Design the housing that carries the outlet fan of a finned processor cooler; 50,000 a year, UL 94 V-0, air at 55 °C.

Datum: the fan axis and the fins' outlet edge. The fins are 120 mm wide and reach 59.2 mm above the axis and 41.2 mm below it; narrower ones, 80 mm wide, continue to 53.2 mm. Their sides have notches 1 mm deep, whose pulling edge lies 5.7 mm behind the outlet edge. Two 6 mm pipe ends rise from the top plate 32.3 mm either side of the axis, 7.8 mm behind that edge.

The impeller is 114.4 mm across and its nose stands 24.5 mm in front of the motor seat's back. The seat holds a 10 mm brass bearing tube that has a groove round it, and a 33 mm driver board. The board has a 1.8 mm hole for a peg, 11 mm from the axis, and a row of four wire pads at 2.2 mm pitch, 13 mm from the axis and 100° on from the hole, counter-clockwise as seen from the fins. Four 0.9 mm wires must leave at the side.

The housing must come off by hand, with 60 N at most. More than 50 mm to the side, stay less than 48 mm below the axis.

One injection moulding in PC-ABS V0 does the work of fan frame, duct and clips. It is moulded round the bearing tube, whose groove locks it in.

The shroud is 38 mm deep and overlaps the fins by 7 mm. Its round duct clears the blades by 1.3 to 1.6 mm, and hollow corners join the round stream to the rectangular fin face. Four spiral struts at the outlet carry the motor seat; the widest has a channel for the wires.

Four tabs, freed by slits and about 1 mm thick, carry hooks that reach 0.55 mm behind the fins' edge. Their 45° catches stay sprung by 0.15 mm and draw the shroud onto its seat ribs. They should let go at about 45 N, which a test must confirm. Windows through the corner roofs let the mould form the catches. Cut-outs in the front wall pass the two pipe ends.

The model, in CadQuery:

```python
"""Exhaust shroud.

The origin lies on the fan axis at the skirt's rim, 7 mm behind the fins' outlet edge. Air runs up z, and y points
down from the axis, so the front wall, at -y, covers the top plate. The motor seat's parts are drawn from its back
toward the fins, then turned over into place.
"""

import cadquery as cq
from math import copysign, cos, radians, sin, sqrt, tan

WIDTH = 124
LENGTH = 156
MID = LENGTH / 2
FIN_W, FIN_L, FIN_T, FIN_PITCH = 120, 94, 0.4, 2
FIN_COUNT, TOP_FIN_Y = 50, -59.2  # plates behind the top fin; the top fin's outer face
LEAD_IN = 20
STACK_Y = TOP_FIN_Y + FIN_T + FIN_COUNT * FIN_PITCH
PIPE_PITCH = 11.2
PIPE_X = (31.3, 32.3, 31.3, 32.3)
SHROUD_H, WALL, DRAFT, SKIRT_DRAFT = 38, 1.6, 0.6, 2
HALF, REAR, DUCT_R, BORE_R = WIDTH / 2, 43, 60, 58.4
DECK_Z, DECK_T, APRON, APRON_X = 11, 1.8, 2.7, 27
BLOCK_X, BLOCKS_Y, ROOF_Z, ROOF_SLOPE = 34.2, ((-HALF, -23.5), (28.8, REAR)), 22.8, 7
RIB_T, RIB_PITCH, RIB_Z, RIB_TOP, SIDE_RIB_Y = 1.7, 6.75, 23.2, 27.5, 2
SLITS_Y, SLIT_W, SLIT_H = (-34.3, -24.7, 34.5), 1.4, 8
TABS_Y = (SLITS_Y[:2], (SLITS_Y[2], REAR + 1))
HOOKS_Y, HOOK_W, HOOK_Z, HOOK_X, TAB_X = (-29.5, 38.3), 5, 0.9, 59.45, 60.8  # the tabs are thinned to about 1, and spread 0.55
CATCH_ANGLE = 45  # the catches stay sprung 0.15 and draw a shroud onto its seats; they let go at a pull of about 45 N
GUIDES_Y, GUIDE_W, GUIDE_PLAY = (-20, 25), 4, 0.15  # pads that centre a shroud on the fins
STOPS_X, STOP_T = (41, 56), 1.4  # seat ribs, outside the pipe ends and near the fins' sides
CUTOUT_R = 4.7
LUG_ANGLE, LUG_W, LUG_R, LUG_H = 50, 7, 67, 10
RIM = MID - SHROUD_H
STRUT_W, STRUT_H, STRUT_R, STRUT_CENTRE = 4.8, 5, 46.5, (-3, 29.5)
CHANNEL_R, CHANNEL_CENTRE = 42.6, (-2.3, 25.7)  # the cable's way along the widest strut
LABEL_D, LABEL_T = 30, 0.15
WELL_R = 6.5
CHANNEL_W = 1.4
CHANNEL_H = 3.9
GRIPS_AT, GRIP_GAP, GRIP_R = (0.78, 0.84), 0.7, 0.5  # ribs that pinch the cable, as shares of the channel's length
TUBE_D = 10
TUBE_FROM = 2.5
TUBE_L = 13.5
TUBE_GROOVE = (9, 1.3, 1.3)
BOSS_R = 6.6
BOSS_TO = 6.5
BOARD_AT = 4.3
BOARD_T = 1
BOARD_D = 33
PAD_R = 13
PAD_PITCH = 2.2
PAD_ANGLE = -70
PEG_R = 11
PEG_ANGLE = 190
PEG_D = 1.6
Z_AXIS = ((0, 0, 0), (0, 0, 1))
LEAN, TAPER = tan(radians(DRAFT)), tan(radians(1))  # draft of flat and of round walls


def polar(r, angle, z=0):
    return cq.Vector(r * cos(radians(angle)), r * sin(radians(angle)), z)


PEG = polar(PEG_R, PEG_ANGLE)


def turned(profile):
    """A solid of revolution about z, from (r, z) corners."""
    return cq.Workplane("XZ").polyline(profile).close().revolve(360, (0, 0, 0), (0, 1, 0))


def drafted(x0, x1, y0, y1, z0, z1, taper=DRAFT):
    """A box that narrows upward."""
    base = cq.Workplane("XY", origin=((x0 + x1) / 2, (y0 + y1) / 2, z0))
    return base.rect(x1 - x0, y1 - y0).extrude(z1 - z0, taper=taper)


def cone(r, z0, z1, lean):
    """Radius r at z0, growing by lean for each mm up to z1."""
    return turned([(0, z0), (r, z0), (r + lean * (z1 - z0), z1), (0, z1)])


def trimmed(solid, origin, normal):
    """A solid without what lies beyond a plane, on the side of its normal."""
    beyond = cq.Workplane(cq.Plane(origin, normal=normal)).box(300, 300, 150, centered=(True, True, False))
    return solid.cut(beyond)


def corner_block(y0, y1, inset=0):
    """A corner block under its sloping roof; inset gives its hollow."""
    box = drafted(BLOCK_X + inset, HALF - inset, y0 + inset, y1 - inset, -APRON, SHROUD_H)
    block = trimmed(box, (HALF, 0, ROOF_Z - inset), (tan(radians(ROOF_SLOPE)), 0, 1))
    if inset:
        return block
    outer_corner = (HALF, max(y0, y1, key=abs), ROOF_Z / 2)
    upright = block.edges(cq.selectors.NearestToPointSelector(outer_corner)).vals()
    return block.newObject([*upright, *block.faces(">Z").edges().vals()]).fillet(0.6)


def rib(at, outermost=False):
    """A rib on the +x wall; its top climbs to the duct."""
    run = HALF - sqrt(DUCT_R**2 - at**2)
    top, rise = (RIB_TOP, 0) if outermost else (RIB_Z, min(1.6 * run, RIB_TOP - RIB_Z))
    blade = drafted(HALF - run - 2, HALF, at - RIB_T / 2, at + RIB_T / 2, -APRON, RIB_TOP + 1)
    return trimmed(blade, (HALF - ROOF_Z * LEAN, 0, top), (rise, 0, run - 0.4))


def both_sides(*parts):
    return [*parts, *[p.mirror("YZ") for p in parts]]


def hull():
    """A shroud's outside, before it is hollowed."""
    duct = cone(DUCT_R + (SHROUD_H + APRON) * TAPER, -APRON, SHROUD_H, -TAPER)
    blocks = [corner_block(*span) for span in BLOCKS_Y]
    side_ribs = [rib(SIDE_RIB_Y + k * RIB_PITCH) for k in range(-3, 4)]
    front_ribs = [rib(k * RIB_PITCH, abs(k) == 4).rotate(*Z_AXIS, -90) for k in range(-4, 5)]
    skirt = cq.Sketch().rect(WIDTH, HALF + REAR).vertices().fillet(3)
    body = (
        cq.Workplane("XY", origin=(0, (REAR - HALF) / 2, -APRON))
        .placeSketch(skirt)
        .extrude(APRON + DECK_Z + DECK_T, taper=SKIRT_DRAFT)
    )
    for solid in [duct, *both_sides(*blocks, *side_ribs), *front_ribs]:
        body = body.union(solid)
    lug = (  # cable lug
        cq.Workplane("XY", origin=(0, 0, -APRON))
        .polyline([(DUCT_R - 3, -9), (LUG_R + 0.4, -LUG_W / 2), (LUG_R + 0.4, LUG_W / 2 + 0.5), (DUCT_R - 3, LUG_W / 2 + 1.5)])
        .close()
        .extrude(APRON + SHROUD_H, taper=DRAFT)
        .rotate(*Z_AXIS, LUG_ANGLE)
    )
    return body.union(lug)


def bore():
    """The air passage, drafted away from the struts."""
    return cone(BORE_R + SHROUD_H * TAPER, 0, SHROUD_H + 1, -TAPER)


def seat_rib(x, edge, wall, tip, lead):
    """A rib in a corner block. Its step seats on the fins; below that it passes the outer fin's edge and ramps off toward its wall."""
    way, seat = copysign(1, wall - edge), FIN_L / 2 - RIM

    def hanging(y, z):
        return drafted(x - STOP_T / 2, x + STOP_T / 2, *sorted((y, wall)), -RIB_TOP, -z).mirror("XY")

    ramp = (x, edge + way * 0.3, tip + lead), (0, -way, -tan(radians(LEAD_IN)))
    return [hanging(edge - way * 4.5, seat), trimmed(hanging(edge + way * 0.05, tip), *ramp)]


def room():
    """The hollow under the deck, in the corner blocks and behind the tabs, less the seat ribs and the pads that centre on the fins."""
    inner = HALF - WALL
    under_deck = drafted(-inner, inner, -inner, REAR - WALL, -APRON, DECK_Z)
    open_rear = drafted(-inner, inner, 0, 80, -APRON, SLIT_H)
    under_duct = cone(BORE_R + 0.4, -APRON, DECK_Z, -TAPER)
    duct_wall = cone(DUCT_R + 0.3, DECK_Z, SHROUD_H, TAPER)
    pockets = [corner_block(*span, WALL).cut(duct_wall) for span in BLOCKS_Y]
    tabs = [drafted(inner - 1, TAB_X, y0, y1, -APRON, SLIT_H + 1) for y0, y1 in TABS_Y]
    stops = [part for x in STOPS_X for part in seat_rib(x, TOP_FIN_Y, -HALF, 0, 3)] + seat_rib(STOPS_X[-1], STACK_Y, REAR - 0.1, 3, 2)
    guides = [drafted(FIN_W / 2 + GUIDE_PLAY, HALF, y - GUIDE_W / 2, y + GUIDE_W / 2, -DECK_Z, -2).mirror("XY") for y in GUIDES_Y]
    hollow = under_deck
    for part in [open_rear, under_duct, *both_sides(*pockets, *tabs)]:
        hollow = hollow.union(part)
    for part in both_sides(*stops, *guides):
        hollow = hollow.cut(part)
    return hollow


def hook_windows():
    """The ways down through the roofs to the sloping catch faces of the hooks."""
    windows = []
    for y in HOOKS_Y:
        sections = []
        for z, x0, w in ((0, HOOK_X - 0.2, HOOK_W + 0.4), (ROOF_Z + 1, HOOK_X - 1.2, HOOK_W + 1.5)):
            x1 = TAB_X + (z - 3) * LEAN
            sections.append(cq.Workplane("XY", origin=((x0 + x1) / 2, y, z)).rect(x1 - x0, w).val())
        window = cq.Workplane(obj=cq.Solid.makeLoft(sections, True))
        windows.append(trimmed(window, (HOOK_X, 0, HOOK_Z), (1, 0, -tan(radians(CATCH_ANGLE)))))
    return both_sides(*windows)


def strut_window(k):
    """The opening between the duct and struts k and k + 1, whose roots form the seat. Strut 0 carries the cable."""
    (x, y), hollow_r = (CHANNEL_CENTRE, CHANNEL_R) if k == 3 else (STRUT_CENTRE, STRUT_R)
    sections = [
        cq.Sketch()
        .circle(BORE_R - 0.15 + grow)
        .push([STRUT_CENTRE])
        .circle(STRUT_R + STRUT_W / 2 - grow, mode="s")
        .reset()
        .push([(-y, x)])  # a quarter turn on
        .circle(hollow_r - STRUT_W / 2 + grow, mode="i")
        .reset()
        .vertices()
        .fillet(1.5 + grow)
        .reset()
        .moved(cq.Location((0, 0, z)))
        for z, grow in ((0, 0), (STRUT_H, 0.8))
    ]
    return cq.Workplane("XY").placeSketch(*sections).loft(ruled=True).rotate(*Z_AXIS, 90 * k)


def spider():
    """Four spiral struts and the motor seat, with the boss that holds the bearing tube and the peg that keys the board."""
    recess = turned([(WELL_R + WALL + 0.1, WALL), (BOARD_D / 2 + 0.4, WALL), (BOARD_D / 2 + 0.5, STRUT_H), (0, STRUT_H),
                     (0, BOARD_AT), (WELL_R + WALL, BOARD_AT)])
    boss = cone(BOSS_R, BOARD_AT, BOSS_TO, -2 * TAPER)
    peg = cone(PEG_D / 2 + 0.06, WALL, BOARD_AT + BOARD_T, -TAPER).translate(PEG)
    part = cq.Workplane("XY").circle(BORE_R + 0.8).extrude(STRUT_H)
    for k in range(4):
        part = part.cut(strut_window(k))
    return part.cut(recess).union(boss).union(peg)


def cable_way():
    """The channel's middle line, from the board's pads along the strut and out through the lug."""
    pads = polar(PAD_R, PAD_ANGLE)
    start, middle, end = [cq.Vector(*CHANNEL_CENTRE) + polar(CHANNEL_R, angle) for angle in (255, 255 - 97 / 2, 255 - 97)]
    to_pads = cq.Edge.makeTangentArc(start, polar(1, 255 + 90), pads)
    return (
        cq.Workplane("XY")
        .moveTo(pads.x, pads.y)
        .threePointArc(to_pads.positionAt(0.5), start)
        .threePointArc(middle, end)
        .tangentArcPoint(polar(LUG_R + 1, 179 - LUG_ANGLE), relative=False)
        .wire()
        .val()
    )


def seat_recesses():
    """What opens to the back of the seat: label recess, clip well, wire window, the lug's hollow and the cable channel with its grips."""
    way, half = cable_way(), CHANNEL_W / 2
    label = cq.Workplane("XY").circle(LABEL_D / 2 + 0.2).extrude(LABEL_T)
    well = cq.Workplane("XY").circle(WELL_R).extrude(TUBE_FROM)
    wires = (
        cq.Workplane("XY", origin=polar(PAD_R - 0.5, PAD_ANGLE).toTuple())
        .slot2D(3 * PAD_PITCH + 3, 3.6, PAD_ANGLE + 90)
        .extrude(WALL)
    )
    lug_hollow = (
        drafted(-2, 2, -5.5 / 2, 5.5 / 2, -4, LUG_H - WALL, taper=1)
        .rotate(*Z_AXIS, 180 - LUG_ANGLE)
        .translate(polar(LUG_R - 3.4, 181 - LUG_ANGLE))
    )
    channel = (
        cq.Workplane(cq.Plane(way.positionAt(0), (0, 0, 1), way.tangentAt(0)))
        .polyline([(-4, -half - 0.1), (CHANNEL_H, 0.1 - half), (CHANNEL_H, half - 0.1), (-4, half + 0.1)])
        .close()
        .sweep(way)
    )
    part = label.union(well).union(wires).union(lug_hollow).union(channel)
    for at in GRIPS_AT:
        along = way.tangentAt(at)
        for side in (-1, 1):
            aside = cq.Vector(-along.y, along.x, 0) * (side * (GRIP_GAP / 2 + GRIP_R))
            part = part.cut(cone(GRIP_R, 0, CHANNEL_H, TAPER).translate(way.positionAt(at) + aside))
    return part


def seated(part):
    """A part of the fan's frame, where it lies in its shroud."""
    return part.rotate((0, 0, 0), (0, 1, 0), 180).translate((0, 0, SHROUD_H))


def shroud():
    body = hull().cut(room()).cut(bore())

    # only the front wall runs on below the rim, as an apron
    below_rim = cq.Workplane("XY", origin=(0, WALL + 0.2 - HALF, -APRON)).box(2 * WIDTH, 2 * WIDTH, APRON, centered=(True, False, False))
    body = body.cut(below_rim)

    # the apron's slopes, and cut-outs round the outer pipes
    apron = (
        cq.Sketch()
        .polygon([(0, -APRON), (0, -3 * APRON), (HALF + 1, -3 * APRON), (HALF + 1, 0), (HALF - 2, 0), (APRON_X, -APRON), (0, -APRON)])
        .push([(PIPE_X[-1], 4.2 / 2 - APRON)])
        .trapezoid(2 * CUTOUT_R + 3, 4.2, 62)
        .reset()
        .push([(PIPE_X[-1], 3.5 * PIPE_PITCH - RIM)])
        .circle(CUTOUT_R)
        .reset()
        .clean()
        .vertices(cq.selectors.BoxSelector((PIPE_X[-1] - 7, -APRON - 1, -1), (PIPE_X[-1] + 7, -1, 1)))
        .fillet(1.5)
        .reset()
    )
    for cutout in both_sides(cq.Workplane("XZ", origin=(0, 2 - HALF, 0)).placeSketch(apron).extrude(3)):
        body = body.cut(cutout)

    # slits that free the snap tabs
    slits = (
        cq.Sketch()
        .push([(0, -APRON / 2)])
        .rect(2 * REAR, APRON)
        .reset()
        .push([(y, SLIT_H / 2) for y in SLITS_Y])
        .trapezoid(SLIT_W, SLIT_H, 89)
        .reset()
        .clean()
        .vertices(cq.selectors.BoxSelector((-REAR + 1, -APRON - 1, -1), (REAR - 1, SLIT_H + 1, 1)))
        .fillet(0.55)
        .reset()
    )
    body = body.cut(cq.Workplane("YZ").placeSketch(slits).extrude(HALF + 1, both=True))

    # hooks with a lead-in ramp
    nose = HOOK_Z - 0.2
    for y in HOOKS_Y:
        hook = (
            cq.Workplane("XZ", origin=(0, y, 0))
            .polyline([(HOOK_X + nose * tan(radians(LEAD_IN)), 0), (TAB_X + 0.4, 0), (TAB_X + 0.4, 3), (HOOK_X, 3), (HOOK_X, nose)])
            .close()
            .extrude(HOOK_W / 2, both=True)
        )
        for part in both_sides(hook):
            body = body.union(part)
    for window in hook_windows():
        body = body.cut(window)

    lug_relief = drafted(DUCT_R + 2, LUG_R + 2, -LUG_W, LUG_W, SLIT_H - 1, SHROUD_H - LUG_H).rotate(*Z_AXIS, LUG_ANGLE)
    body = body.cut(lug_relief)

    tube = tube_blank().translate((0, 0, TUBE_FROM))
    return body.union(seated(spider())).cut(seated(seat_recesses())).cut(seated(tube))


def tube_blank():
    """The bearing tube's outside, with the groove that the seat's plastic fills."""
    r, (d, at, w) = TUBE_D / 2, TUBE_GROOVE
    return turned([(0, 0), (r, 0), (r, at), (d / 2, at), (d / 2, at + w), (r, at + w), (r, TUBE_L - 0.3), (r - 0.3, TUBE_L), (0, TUBE_L)])


result = shroud()
```
